- Two of these carry the moving jaw of a carton gripper, each on its own 20 mm shaft.
- Datum: the shaft's axis.
- Shaft: free between two rails 210 mm apart. The jaw travels 50 mm.
- Rails: they reach 20 mm below the axis, and the jaw's flat flange must pass beneath them.
- Bushes: two sealed ball bushes, 20 x 32 x 42, rated 880 N each.
- Jaw: bolted on from below with four M6 screws, 38 mm apart across the shaft and 70 mm along it. With the jaw shut, the first pair is 65 mm from the rail toward which it opens.
- The grip tilts the jaw with 63 N m, shared by both carriages.
- Dusty hall; 600 a year.

Tilting decides the length. Each carriage takes 31.5 N m, and with its bushes 100 mm apart this becomes 315 N on each, well under 880 N. Two 42 mm bushes at that spacing make a body of 142 mm. With 50 mm of travel it needs 192 of the 210 mm between the rails.

I make it from drawn 6061-T6 flat bar, 50 x 40 mm, so that only the ends need facing. One bore of 32.03 mm runs right through and is finished in one pass, which lines up both bushes. They are bonded in.

The bore lies 21 mm above the underside. That puts the jaw's flange 1 mm below the rails.

The four M6 threads are 12 mm deep and stand beside the bore, not under it, where only 5 mm of metal remains. The carriage is tumbled and anodised.

CAD program (CadQuery, mm):

```python
"""Jaw carriage. The origin is on its underside, 21 mm below the shaft's axis, and midway between the rails when the jaw is shut.
y runs along the shaft, and the jaw opens toward -y."""

import cadquery as cq

RING_SLIP = 0.03
LINEAR_BUSH, CARRIAGE_SECTION, CARRIAGE_ENDS, BUSH_HIGH = (20, 32, 42), (50, 40), (-53, 89), 21
CARRIAGE_BOLTS = [(x, y) for x in (-19, 19) for y in (-40, 30)]


def make_jaw_carriage():
    (wide, high), (near, far) = CARRIAGE_SECTION, CARRIAGE_ENDS
    return (
        cq.Workplane("XY")
        .box(wide, far - near, high, centered=(True, True, False))
        .translate((0, (near + far) / 2, 0))
        .copyWorkplane(cq.Workplane("XZ", origin=(0, far, BUSH_HIGH)))
        .circle((LINEAR_BUSH[1] + RING_SLIP) / 2)
        .cutBlind(far - near)
        .edges("%CIRCLE")
        .chamfer(0.5)
        .copyWorkplane(cq.Workplane("XY"))
        .pushPoints(CARRIAGE_BOLTS)
        .circle(6 / 2)
        .cutBlind(12)
    )


result = make_jaw_carriage()
```
